On a toy's 2 mm main shaft, one gear takes in the motor's power and passes part of it to a display. It rests on a collar 3.2 mm across, whose top is the datum; above it the shaft has a knurl of up to 2.06 mm. The driver, a 12-tooth pinion of module 0.5 shifted 0.2, stands 14 mm away at heights of 1.0 to 3.4 and must be geared down 44 to 12. Below it, up to height 1.0, its own larger wheel reaches 11.45 mm toward the shaft. The display's 20-tooth face gear, module 0.8, crosses beside the shaft at heights of 8.2 to 9.2 with its roots 4.5 mm from the axis, and needs 2.5 to 1. Up to 44 mN·m goes into the shaft at about 300 rpm. Yearly number: 200,000.

Both gears turn together, so they are moulded as one in acetal, which saves a press fit and keeps them in line.

The wheel has 44 teeth of module 0.5, shifted by -0.2 to balance its driver at the 14 mm centres, and is 1.6 mm thick. It starts 1.5 mm above the collar. The hub under it is only 4.4 mm across, because the driver's wheel comes within 14 − 11.45 = 2.55 mm of the axis and needs its 0.35 mm of air.

Above the wheel an 8-tooth pinion of module 0.8, shifted 0.4 for thicker roots, rises to 10.2 mm and so covers the face gear's teeth.

The bore grips the knurl at 1.96 mm only above a height of 4 mm. Below, it is relieved to 2.4 mm, so the press fit can't stretch the fine wheel out of round. That leaves about 6 mm of grip for the shaft's torque.

The part in build123d (millimetres):

```python
"""Main gear."""

import math
from functools import cache
from build123d import *

DRAFT = 1
BOSS_DRAFT = 0.6
LEAD = 0.3  # lead-in at the mouth of a bore
CLEAR_D = 2.4


def tan(degrees):
    return math.tan(math.radians(degrees))


SHIFT = 0.2
WHEEL = 44
COARSE_PINION = 8
FINE = 0.5
FINE_THINNING = 0.05
WHEEL_CUT = (FINE, WHEEL, -SHIFT, 1)
COARSE_CUT = (0.8, COARSE_PINION, 0.4, 0.9)
TIGHT_D = 1.96
GEAR_FOOT = 24.5
WHEEL_T = 1.6
MAIN_WHEEL_Z = 26.6
MAIN_TOP = 35.3
MAIN_HUB_D = 4.4
MAIN_RELIEF = 4
SHAFT_COLLAR = (3.2, 0.6)


def cone(at, d, z0, z1, draft=BOSS_DRAFT):
    """A round boss or core pin, d across at z0; it narrows toward z1, or widens if the draft is negative."""
    return Solid.make_cone(d / 2, d / 2 - tan(draft) * abs(z1 - z0), abs(z1 - z0), Plane((*at, z0), z_dir=(0, 0, z1 - z0)))


def rod(start, way, d, length):
    return Solid.make_cylinder(d / 2, length, Plane(start, z_dir=way))


def lead_in(d, z, way=1, at=(0, 0), size=LEAD):
    """The chamfer at the mouth of an upright bore, which runs from z along way."""
    return cone(at, d + 2 * size, z, z + way * (size + 0.1), 45)


def half_tooth(module, teeth, shift, thinning, radius):
    """Half the angle that an involute tooth of 20 degrees takes up at a radius."""
    involute = lambda a: math.tan(a) - a
    pitch, angle = module * teeth / 2, math.radians(20)
    thick = module * (math.pi / 2 + 2 * shift * math.tan(angle)) - thinning
    return thick / (2 * pitch) + involute(angle) - involute(math.acos(min(pitch * math.cos(angle) / radius, 1)))


@cache
def toothed(module, teeth, shift, addendum, thinning):
    """The outline of a spur gear with rounded tips, one tooth on +X."""
    pitch = module * teeth / 2
    root, tip = pitch + module * (shift - 1.25), pitch + module * (shift + addendum)
    start = max(root, pitch * math.cos(math.radians(20)))
    edges = []
    for k in range(teeth):
        centre = 2 * math.pi * k / teeth
        spot = lambda r, a: Vector(r * math.cos(centre + a), r * math.sin(centre + a))
        flank = [(r, half_tooth(module, teeth, shift, thinning, r)) for r in (start, (start + tip) / 2, tip)]
        rise, fall = [spot(r, -a) for r, a in flank], [spot(r, a) for r, a in flank[::-1]]
        foot, gap = flank[0][1], 2 * math.pi / teeth - flank[0][1]
        edges += [Edge.make_three_point_arc(*rise), Edge.make_three_point_arc(rise[-1], spot(tip + 0.1 * module, 0), fall[0]), Edge.make_three_point_arc(*fall),
                  Edge.make_three_point_arc(fall[-1], spot(root - 0.1 * module, math.pi / teeth), spot(start, gap))]
    return Face(Wire(edges))


def drive_teeth(cut):
    return toothed(*cut, FINE_THINNING)


MAIN_FOOT = GEAR_FOOT + SHAFT_COLLAR[1]

with BuildPart() as gear:
    with BuildSketch(Plane.XY.offset(MAIN_WHEEL_Z - MAIN_FOOT)):
        add(drive_teeth(WHEEL_CUT))
    extrude(amount=WHEEL_T)
    with BuildSketch(Plane.XY.offset(MAIN_WHEEL_Z - MAIN_FOOT)):
        add(drive_teeth(COARSE_CUT))
    extrude(amount=MAIN_TOP - MAIN_WHEEL_Z)
    add(rod((0, 0, 0), (0, 0, 1), MAIN_HUB_D, MAIN_WHEEL_Z - MAIN_FOOT))
    Hole(TIGHT_D / 2)
    add([cone((0, 0), CLEAR_D, 0, MAIN_RELIEF, DRAFT), lead_in(TIGHT_D, MAIN_RELIEF, size=0.1)], mode=Mode.SUBTRACT)

result = gear.part
```
